In an outdoor fuse cutout, a steel bar stands out from each end of a porcelain insulator. The upper one carries the contacts, the lower one the hinge of the fuse. Distances are outward from the insulator's axis.

- The same part serves both ends: 40,000 a year.
- It is bedded in cement in a slot 34 mm wide, closed 24 mm behind the axis and open outward. The cement ends at 32 mm. The bar's outer face lies 22.2 mm above the slot's floor.
- It must not pull out of the cement.
- A 5/16 inch bolt passes square through it at 57 mm. Its nut and a 14.8 mm lock washer bear on the inner face.
- The hinge has a channel that fits round the bar and keeps the hinge from turning. It is 26 mm wide and ends at 72 mm, with 8 mm corner radii.
- The falling fuse bends the lower bar with up to 80 N m (estimate).
- Rain for 30 years.

The bar has to key into cement at one end and take a bolted hinge at the other. Forging gives both shapes in one blank, and only the 8.7 mm bolt hole is drilled. The steel is S235, galvanised against 30 years of rain.

The section is 24 × 12.7 mm. It is weakest at the bolt hole, where about 380 mm³ of section modulus is left: 80,000 / 380 = 210 MPa, just under the steel's 235 MPa. The drop still has to be tested.

At 24 mm wide, the bar has 1 mm of play on each side in the hinge's channel, so its flanks stop the hinge from turning. It ends at 70 mm with 9 mm corners, inside the channel's end.

In the cement the bar narrows to 16 mm and widens again to a 24 mm tail, which can't be drawn out through the set cement. The sides have 6° of draft both ways from mid-thickness, so that the forging leaves its dies.

CAD program (CadQuery, mm):

```python
"""End insert."""

import cadquery as cq

FORGE_DRAFT = 6
BOLT_HOLE = 8.7
INSERT_T = 12.7
INSERT_W = 24
BOLT_X = 57


def corners_between(x0, x1):
    """Selects the corners of the plan from x0 to x1."""
    return cq.selectors.BoxSelector((x0, -INSERT_W, -1), (x1, INSERT_W, 1))


def end_insert_forging():
    half = INSERT_W / 2
    plan = (
        cq.Sketch()
        .polygon([(-17, -half), (-4, -half), (2, -half + 4), (14, -half + 4), (20, -half), (BOLT_X + 13, -half),  # waisted tail keys into the cement
                  (BOLT_X + 13, half), (20, half), (14, half - 4), (2, half - 4), (-4, half), (-17, half), (-17, -half)])
        .vertices(corners_between(-18, -3)).fillet(4).reset()
        .vertices(corners_between(1, 21)).fillet(5).reset()
        .vertices(corners_between(BOLT_X + 12, BOLT_X + 14)).fillet(9).reset()
    )
    return (
        cq.Workplane("XY")
        .placeSketch(plan)
        .extrude(INSERT_T / 2, taper=FORGE_DRAFT)
        .mirror("XY", union=True)
        .faces("<Z or >Z")
        .edges()
        .fillet(1.5)
    )


result = (
    end_insert_forging()
    .faces(">Z")
    .workplane(origin=(BOLT_X, 0, 0))
    .hole(BOLT_HOLE)
)
```
